A hydraulic balancer swings on two pins, and this part joins its cylinder to them. Measured from the crossing of cylinder and pivot axes, the barrel passes through at 68 mm diameter and rests a 76 mm shoulder 35 mm ahead; four M12 tie rods run beside it, 42 mm out along the pivot axis and 22 mm across it. Two spherical bearings, 62 mm outside with rings 22 mm (outer) and 28 mm (inner) wide, are centred 126 mm to each side, on 40 mm pins that end 112 mm from the middle. The rod pulls up to 33 kN, all must fit in a drum of 304 mm inside diameter, and 400 are built a year.

The two bearing seats must be in line, so the part is a round bar of S355 turned about the pivot axis, then flatted and cross-bored for the barrel.

Its middle is 100 mm across, milled to 70 mm between flats that take the barrel's shoulder and the tie-rod nuts. The ends are 76 mm, which leaves 7 mm round each bearing. Each bearing is pressed in from outside against a step; behind it a 56 mm relief clears the wider inner ring and the pin's end by 2 mm.

The weakest section is beside the 68 mm bore. Half the pull, 16.5 kN, acts 84 mm outside the tie rods and bends it with 1,390 N m. About 12.8 cm³ of section modulus is left there, so the stress is near 110 MPa, a third of yield. Tie-rod holes are 13.5 mm.

The model, in build123d:

```python
"""Yoke."""

import math
from typing import NamedTuple
from build123d import *

X, Y, Z = Vector(1, 0, 0), Vector(0, 1, 0), Vector(0, 0, 1)
PITCH = {3: 0.5, 4: 0.7, 5: 0.8, 6: 1, 8: 1.25, 10: 1.5, 12: 1.75, 16: 2, 20: 2.5, 24: 3}
CLEARANCE = {3: 3.4, 4: 4.5, 5: 5.5, 6: 6.6, 8: 9, 10: 11, 12: 13.5, 16: 17.5, 20: 22, 24: 26}
TIGHT = 0.02
LEAD_IN = 0.8  # chamfer at the mouth of each fitting bore
MILLED = ("face", "pocket", "bore", "back", "groove", "undercut")


def facing(point, way):
    """The plane through a point that looks along an axis; its x is the next axis."""
    return Plane(origin=point, x_dir=Y if abs(way.X) > 0.9 else Z if abs(way.Y) > 0.9 else X, z_dir=way)


def on(point, way):
    """The place of a piece whose z points along an axis."""
    return facing(point, way).location


def spots(point, way, offsets):
    return [facing(point, way).from_local_coords((u, v, 0)) for u, v in offsets]


def corners(u, v):
    return [(u, v), (-u, v), (-u, -v), (u, -v)]


class Cut(NamedTuple):
    """A machined feature. Kinds: drill, blind (it ends in the drill's point), ream, tap, tap through, bore (a fit), face, back (a face
    behind a flange), groove (in a face), undercut (in a bore), and pocket (the hull of its points, with a diameter for each)."""
    kind: str
    way: Vector  # toward the tool
    points: list  # at the mouth
    d: float
    depth: float
    cored: float = 0  # diameter that is open already
    keep: float = 0  # diameter of a spigot left standing
    pitch: float = 0  # if not coarse

    def at(self, place):
        return self._replace(way=(place * Pos(self.way)).position - place.position, points=[(place * Pos(p)).position for p in self.points])


class Round(NamedTuple):
    """A turned shape along z: steps of (diameter, z at which it ends), outside and inside."""
    start: float
    outer: list
    bore: list = ()
    grooves: list = ()  # (diameter, from, to), outside
    recesses: list = ()  # the same, inside
    chamfer: float = 0.5


TIE_RODS = corners(42, 22)  # class 8.8, nuts at 55 N m: 100 kN against the oil's 59 at most, and 180 MPa under the barrel's shoulder, which overhangs the 71.4 mm wide flat at both sides
PIVOT = dict(bore=40, sphere=53, outside=62, inner=28, outer=22)  # spherical plain bearing GE 40, and the widths of its rings
YOKE_END, YOKE_SEAT = 140, 115
YOKE = Round(-YOKE_END, [(76, -70), (100, 70), (76, YOKE_END)],
             [(PIVOT["outside"] - TIGHT, -YOKE_SEAT), (56, -110), (0, 110), (56, YOKE_SEAT), (PIVOT["outside"] - TIGHT, YOKE_END)], chamfer=1)
YOKE_CUTS = [*[Cut("pocket", s * X, spots((s * 50, 0, 0), X, corners(35, 47)), (50,) * 4, 15) for s in (1, -1)],
             Cut("bore", X, [(35, 0, 0)], 68, 71), Cut("drill", X, [(35, v, u) for u, v in TIE_RODS], CLEARANCE[12], 70)]


def tangents(circles):
    """The straight stretches of a band round circles (u, v, radius), which are listed anticlockwise."""
    lines = []
    for (u, v, r), (p, q, s) in zip(circles, [*circles[1:], circles[0]]):
        angle = math.atan2(q - v, p - u) - math.acos((r - s) / math.hypot(p - u, q - v))
        lines.append(((u + r * math.cos(angle), v + r * math.sin(angle)), (p + s * math.cos(angle), q + s * math.sin(angle))))
    return lines


def band(circles, plane=Plane.XY):
    """The sketch inside a band round circles."""
    with BuildSketch(plane) as sketch:
        if len(circles) == 1:
            with Locations(circles[0][:2]):
                Circle(circles[0][2])
        else:
            lines = tangents(circles)
            with BuildLine():
                for (a, b), (c, _) in zip(lines, [*lines[1:], lines[0]]):
                    Line(a, b)
                    TangentArc(b, c, tangent=Vector(b) - Vector(a))
            make_face()
    return sketch.sketch


def spun(points, plane=Plane.XY):
    """The solid that an outline of (radius, z) sweeps about a plane's z; a third number rounds that corner."""
    with BuildPart() as part:
        with BuildSketch(Plane.XZ) as sketch:
            Polygon(*[p[:2] for p in points], align=None)
            for r, z, radius in (p for p in points if len(p) == 3):
                fillet(sketch.vertices().sort_by_distance((r, z, 0))[0], radius)
        revolve(axis=Axis.Z)
    return part.part.solid().transform_shape(plane.reverse_transform)


def rod(d, start, end, plane=Plane.XY, bore=0):
    return spun([(bore / 2, start), (d / 2, start), (d / 2, end), (bore / 2, end)], plane)


def remove(*shapes):
    add(list(shapes), mode=Mode.SUBTRACT)


def contour(shape, inside=False):
    """The outer or inner line of a turned shape as (radius, z), with a chamfer on each edge that stands out."""
    steps, sign, c = (shape.bore or [(0, shape.outer[-1][1])], -1, shape.chamfer) if inside else (shape.outer, 1, shape.chamfer)
    points, z = [], shape.start
    for k, (d, end) in enumerate(steps):
        proud = [d > 0 and (not 0 <= n < len(steps) or sign * (d - steps[n][0]) > 3 * c) for n in (k - 1, k + 1)]
        points += [(d / 2 - sign * c, z), (d / 2, z + c)] if proud[0] else [(d / 2, z)]
        points += [(d / 2, end - c), (d / 2 - sign * c, end)] if proud[1] else [(d / 2, end)]
        z = end
    return points


def turn(shape):
    add(spun(contour(shape) + contour(shape, inside=True)[::-1]))
    for d, start, end in shape.grooves:
        remove(rod(2 * d, start, end, bore=d))
    for d, start, end in shape.recesses:
        remove(rod(d, start, end))


def pocket_circles(cut, plane):
    """A pocket's circles in a plane, anticlockwise."""
    circles = [(*tuple(plane.to_local_coords(Vector(p)))[:2], d / 2) for p, d in zip(cut.points, cut.d)]
    u, v = (sum(c[k] for c in circles) / len(circles) for k in (0, 1))
    return sorted(circles, key=lambda c: math.atan2(c[1] - v, c[0] - u))


def tap_drill(cut):
    """Diameter and depth of the hole under a thread."""
    pitch = cut.pitch or PITCH[cut.d]
    return round(cut.d - pitch + 0.01, 1), cut.depth + 2 * pitch


def cutters(cut):
    """The solids that a machined feature takes away."""
    if cut.kind == "pocket":
        plane = facing(cut.points[0], cut.way)
        return [Solid.extrude(band(pocket_circles(cut, plane), plane.offset(0.1)).face(), -cut.way * (cut.depth + 0.1))]
    r, inner = cut.d / 2, cut.keep / 2
    outline = [(inner, 0), (r, 0), (r, -cut.depth), (inner, -cut.depth)]
    if cut.kind == "bore":
        outline[1:2] = [(r + LEAD_IN, 0), (r, -LEAD_IN)]
    if cut.kind == "tap":
        core, deep = tap_drill(cut)
        outline[3:] = [(core / 2, -cut.depth), (core / 2, -deep), (0, -deep - core / 2 * math.tan(math.radians(20)))]
    if cut.kind == "blind":
        outline[3] = (0, -cut.depth - r * math.tan(math.radians(31)))
    tool = spun(outline)
    return [tool.moved(on(point, cut.way)) for point in cut.points]


def machine(cuts):
    """Faces and bores one by one, then all holes."""
    for cut in cuts:
        if cut.kind in MILLED:
            remove(*cutters(cut))
    if holes := [tool for cut in cuts if cut.kind not in MILLED for tool in cutters(cut)]:
        remove(*holes)


shape = YOKE
cuts = YOKE_CUTS

with BuildPart() as part:
    turn(shape)
    machine(cuts)

result = part.part
```
